Inside the dipper, a closed box of S355 plate, the top plate needs support under the lugs of the tilt cylinder.

- The box is 220 mm wide inside. Square across it at this place, top and bottom plate are 617.8 mm apart.
- Two lugs stand on the top plate, 580 mm long along the dipper. Their front ends lie just over this part.
- The cylinder pulls forward on them with up to an estimated 570 kN, about 100 mm above the plate.
- The part goes in before the sides. The bottom plate closes the box last, so nobody can reach the part from below.
- Air must pass between the spaces ahead and behind while the box is welded.

No access for repair later. 40 dippers a year.

The pull tips the lugs forward: 570 kN × 0.1 m over their 580 mm makes about 98 kN pressing down at the front end. A top plate alone would bend under that. A plate standing across the box passes it into both sides as shear, and 49 kN along each 614 mm edge is only 10 MPa in 8 mm plate.

So it is a rectangle of S355, 614.4 × 220 × 8 mm, profile cut. It is welded to the top plate and the sides while the box is open. It carries its load without a seam at the bottom, and is 3.4 mm short of its room so that the last plate can close. A gap of 0.35 mm would be too little: profile cutting can vary by about 1 mm on this length, and a plate that comes out long would hold the bottom plate off the sides.

A 60 mm hole in the middle lets the air through. The section left beside it, 160 × 8 mm, would see 77 MPa even if the whole load reached it, and the edges where the seams lie stay whole.

The model, in CadQuery:

```python
"""Dipper baffle."""

import math
import cadquery as cq

WELD_GAP = 0.35  # play between top and bottom plate; seams are MAG fillet welds
CLOSING_GAP = 3  # the bottom edge, at -x, is cut back so much more: a plate that comes out long still lets the bottom plate close
DIPPER_LENGTH = 2660
BAFFLE_T = 8
BAFFLE_HOLE = 60
DIPPER_INSIDE = 220
DIPPER_BACK = (-100, 628)
DIPPER_BELLY = (-20, -102)
DIPPER_NOSE = (DIPPER_LENGTH, -12, 90)
DIPPER_BAFFLE = 480  # under the front end of the lugs

# The dipper's top runs from its back down to a tangent on the nose; its bottom is level.
run, drop = DIPPER_NOSE[0] - DIPPER_BACK[0], DIPPER_BACK[1] - DIPPER_NOSE[1]
slope = math.atan2(drop, run) - math.asin(DIPPER_NOSE[2] / math.hypot(run, drop))
top = DIPPER_BACK[1] - (DIPPER_BAFFLE - DIPPER_BACK[0]) * math.tan(slope)

# The baffle runs square across the tapered box, at the same angle to top and bottom.
length = (top - DIPPER_BELLY[1]) / math.cos(slope / 2) - WELD_GAP - CLOSING_GAP
width = DIPPER_INSIDE
hole = BAFFLE_HOLE

result = (
    cq.Workplane("XY")
    .center(CLOSING_GAP / 2, 0)
    .rect(length, width)
    .center(-CLOSING_GAP / 2, 0)
    .circle(hole / 2)
    .extrude(BAFFLE_T)
)
```
